Four spring fingers on a gearbox hub must be closed on a motor shaft, and released again, by one fitter with a hex key.

Datum: the hub's open end and its axis. The fingers are 16.98 mm outside, 14 mm long and 1.5 mm thick, with four 1 mm slits between them. A 2.3 mm hole lies on one slit, 5.5 mm from the end, for keeping your part in place; nothing may reach closer than 7 mm to the axis. The key comes in square to the axis through an 8 mm hole, 5.5 mm from the end and 12 mm to one side of the axis.

Everything must turn within a 21.5 mm radius, and along the axis from the hub's end to 11 mm, or to 13 mm inside an 18 mm radius.

The joint must hold 16.7 Nm on an 11 mm shaft inside a slit bush, at friction 0.12. Speed reaches 4,000 rpm, so balance matters. 3,000 a year.

One M5 class 12.9 screw at 9.5 Nm pulls with about 9.5 kN. An ideal clamp would then hold 0.12 × π × 9,500 × 11 = 39 Nm. Bending the ring, fingers and bush takes part of that, so the grip still has to be tested.

The ring is tempered 42CrMo4, 35 mm across and 11 mm wide, with a 17 mm bore held to JS7 before slitting. A 2 mm slit on one side lets it close. The screw sits 12 mm off the axis, under the key hole. Its head bears in a counterbore 7.5 mm above the centre plane, which leaves 7.5 mm of thread, 1.5 diameters, in the lower jaw for an M5 × 16.

Opposite the slit, a flat 15.5 mm from the axis balances the ring and helps it bend. A 2 mm hole in the flat takes a spring pin that reaches into the hub's hole. That keeps the ring captive, with its slit over one of the hub's. The ring is blackened.

The model, in CadQuery:

```python
"""Clamp ring. The screw passes the upper jaw and draws the lower one across the slit. The flat opposite balances the input and lets
the ring bend; the pin in it reaches into the hub, and keeps the ring captive with its slit over one of the hub's.
z = 0 is the middle of the ring's width, 5.5 mm from the hub's open end; the key comes in from +y."""

import cadquery as cq

EDGE = 0.4
CLAMP_SCREW = (5, 16, 8.5, 4)
FINGER_D = 17
CLAMP_D, CLAMP_W, CLAMP_SLIT, CLAMP_OFFSET, CLAMP_SEAT, BALANCE_FLAT = 35, 11, 2, 12, 7.5, 15.5
CLAMP_THREAD = CLAMP_SCREW[0]
CLAMP_HOLE = 5.5
CLAMP_CBORE = 9
CLAMP_PIN_D = 2

clamp = (
    cq.Workplane("XY", origin=(0, 0, -CLAMP_W / 2))
    .circle(CLAMP_D / 2)
    .circle(FINGER_D / 2)
    .extrude(CLAMP_W)
    .edges("%CIRCLE")
    .chamfer(EDGE)
)

screw_plane = cq.Workplane("ZX", origin=(0, CLAMP_D / 2, 0))
clamp = (
    clamp.copyWorkplane(screw_plane)
    .pushPoints([(0, CLAMP_OFFSET)])
    .cboreHole(CLAMP_HOLE, CLAMP_CBORE, CLAMP_D / 2 - CLAMP_SEAT, CLAMP_D / 2)
    .copyWorkplane(screw_plane)
    .pushPoints([(0, CLAMP_OFFSET)])
    .hole(CLAMP_THREAD)
)

slit = cq.Workplane("XY").box(CLAMP_D, CLAMP_SLIT, CLAMP_W, centered=(False, True, True))
flat = (
    cq.Workplane("XY")
    .box(CLAMP_D, 2 * CLAMP_D, 2 * CLAMP_W, centered=(False, True, True))
    .translate((-BALANCE_FLAT - CLAMP_D, 0, 0))
)
clamp = clamp.cut(slit).cut(flat)

clamp = (
    clamp.copyWorkplane(cq.Workplane("ZY", origin=(-BALANCE_FLAT, 0, 0)))
    .pushPoints([(0, 0)])
    .hole(CLAMP_PIN_D, BALANCE_FLAT)
)

result = clamp
```
